Piston and rod for a chuck's air cylinder, 1,000 a year; they drive a wedge. Zero is the back of the piston's rim, forward positive.

The bore is 140 mm and the stroke 10.5 mm. The stops touch the rim outside 124 mm diameter. Air at 0.8 MPa acts on either side: 11.7 kN backward, 11.9 kN forward. A partition with a sealed 32 mm bore begins at 12 mm with the piston forward, recessed 1.5 mm round the rod.

The wedge's back lies at 31.5 mm. It has a 22 mm pilot bore, 4.5 mm deep, and an M12 x 25 screw that enters 16 mm.

An air stem's flange, 57.96 mm across, seats at 2 mm with three M5 screws on a 43 mm circle at 70, 180 and 290 degrees, entering 5 mm. Its air outlet, at 19.5 mm radius, 0 degrees, must reach the front chamber. Another part guides it.

Piston and rod are one piece of C45, turned from a sawn slug with rim and rod in one holding, so there is no joint between them to seal or loosen. The rod is then ground for its O-ring.

The rim is 12 mm thick and carries a 134 x 3.5 mm O-ring in its middle. Rim and rod are 0.25 mm under their bores: guidance comes from elsewhere, and metal contact here would fight it. A 1.5 mm fillet at the rod's root fits in the partition's recess.

The rod's shoulder pushes the wedge forward and the M12 screw pulls it back; a 4 mm pilot centres it. The thread is 20 mm deep for 16 mm of screw. A 2 mm recess in the back centres the stem's flange, and a 3.5 mm hole beside the rod takes its air to the front.

The part in build123d (millimetres):

```python
"""Piston. Piston and rod in one; the stem's flange sits in its back, the wedge on its pilot."""

from math import cos, radians, sin, tan
from build123d import *

STROKE = 10.5  # of the piston
SEAL_PLAY = 0.25  # stem, piston and rod touch their bores only through their O-rings: the wedge alone guides them
PILOT_PLAY = 0.04
EDGE = 0.5  # edge breaks and lead-ins
SEAL_LEAD, SEAL_LEAD_L = 0.7, 1.5  # lead-in that an O-ring passes: 25 degrees
DRILL_POINT = 140
TAP_DRILL = {4: 3.3, 5: 4.2, 6: 5.0, 8: 6.8, 10: 8.5, 12: 10.2}
PISTON_GROOVE = (134.2, 4.7)
GUIDE_Z = 69  # floor of the jaw slots; heights named _Z count from the chuck's rear face, all others from the back of the piston's rim
BORE_D, FLOOR_Z = 140, 21  # cylinder and its floor
PISTON_T = 12
FLANGE_D = 58
FLANGE_SEAT = 2
ROD_D, ROD_FILLET = 32, 1.5  # its shoulder pushes the wedge to open, the wedge screw pulls it to close
PILOT_D, PILOT_L = 22, 4  # centres the wedge
WEDGE_M = 12
WEDGE_THREAD = 20
WEDGE_DRILL = 24
STEM_M = 5
STEM_PCD = 43
STEM_THREAD = 6.2
STEM_DRILL = 7.5
STEM_SCREW_ANGLES = (70, 180, 290)  # uneven, so that the stem fits one way only
AIR_D, TRANSFER_R = 3.5, 19.5  # air passages, and the one through the piston
PISTON_Z = FLOOR_Z + STROKE  # drawn fully forward: jaws open
FRONT_T = 23
COVER_SEAT = 3
COVER_Z = GUIDE_Z + FRONT_T - COVER_SEAT
WEDGE_L = 25.5
WEDGE_Z = COVER_Z - 0.5 - WEDGE_L
ROD_END = WEDGE_Z - PISTON_Z  # on the piston
PISTON_L = ROD_END + PILOT_L
UPWARD = (Align.CENTER, Align.CENTER, Align.MIN)
FLIP = Rot(180, 0, 0)


def polar(r, angle):
    return (r * cos(radians(angle)), r * sin(radians(angle)))


def circle_of(pcd, angles):
    return [polar(pcd / 2, a) for a in angles]


STEM_HOLES = circle_of(STEM_PCD, STEM_SCREW_ANGLES)


def point_length(d, angle=DRILL_POINT):
    """The length of a drill's cone."""
    return d / 2 / tan(radians(angle / 2))


def half_section(points):
    """A closed (r, z) outline, ready to revolve about z."""
    with BuildSketch(Plane.XZ) as section:
        with BuildLine():
            Polyline(*points, close=True)
        make_face()
    return section.sketch


def circles_at(builder, z):
    """The round edges at that height, from the smallest."""
    return builder.edges().filter_by(GeomType.CIRCLE).filter_by_position(Axis.Z, z - 0.1, z + 0.1).sort_by(SortBy.RADIUS)


def tapped_hole(m, thread, drill, mouth=None, point=DRILL_POINT):
    """A blind tapped hole from z = 0 downward."""
    mouth, core = mouth or m + EDGE, TAP_DRILL[m]
    with BuildPart() as hole:
        revolve(half_section([(0, 0), (mouth / 2, 0), (m / 2, (m - mouth) / 2), (m / 2, -thread), (core / 2, -thread),
                              (core / 2, -drill), (0, -drill - point_length(core, point))]), Axis.Z)
    return hole.part


def ring_groove(groove, z, open_to):
    """The section of an O-ring groove, centred on z, that opens to the diameter open_to."""
    d, width = groove
    return half_section([(d / 2, z - width / 2), (open_to / 2, z - width / 2), (open_to / 2, z + width / 2), (d / 2, z + width / 2)])


def piston_profile():
    """The flange's recess and the outside as (r, z), each from the end at which it is open."""
    rim, rod, pilot, flange = (BORE_D - SEAL_PLAY) / 2, (ROD_D - SEAL_PLAY) / 2, (PILOT_D - PILOT_PLAY) / 2, FLANGE_D / 2
    back = [(flange + EDGE, 0), (flange, EDGE), (flange, FLANGE_SEAT), (0, FLANGE_SEAT)]
    outside = [(pilot - EDGE, PISTON_L), (pilot, PISTON_L - EDGE), (pilot, ROD_END), (rod - SEAL_LEAD, ROD_END), (rod, ROD_END - SEAL_LEAD_L),
               (rod, PISTON_T), (rim - EDGE, PISTON_T), (rim, PISTON_T - EDGE), (rim, SEAL_LEAD_L), (rim - SEAL_LEAD, 0)]
    return back, outside


back, outside = piston_profile()
with BuildPart() as piston:
    revolve(half_section([(0, PISTON_L), *outside, *back]), Axis.Z)
    fillet(circles_at(piston, PISTON_T)[0], ROD_FILLET)
    revolve(ring_groove(PISTON_GROOVE, PISTON_T / 2, BORE_D), Axis.Z, mode=Mode.SUBTRACT)
    with Locations((0, 0, PISTON_L)):
        add(tapped_hole(WEDGE_M, WEDGE_THREAD, WEDGE_DRILL), mode=Mode.SUBTRACT)
    with Locations(*[Pos(*p, FLANGE_SEAT) * FLIP for p in STEM_HOLES]):
        add(tapped_hole(STEM_M, STEM_THREAD, STEM_DRILL), mode=Mode.SUBTRACT)
    with Locations((TRANSFER_R, 0, 0)):
        Cylinder(AIR_D / 2, PISTON_T + 1, align=UPWARD, mode=Mode.SUBTRACT)

result = piston.part
```
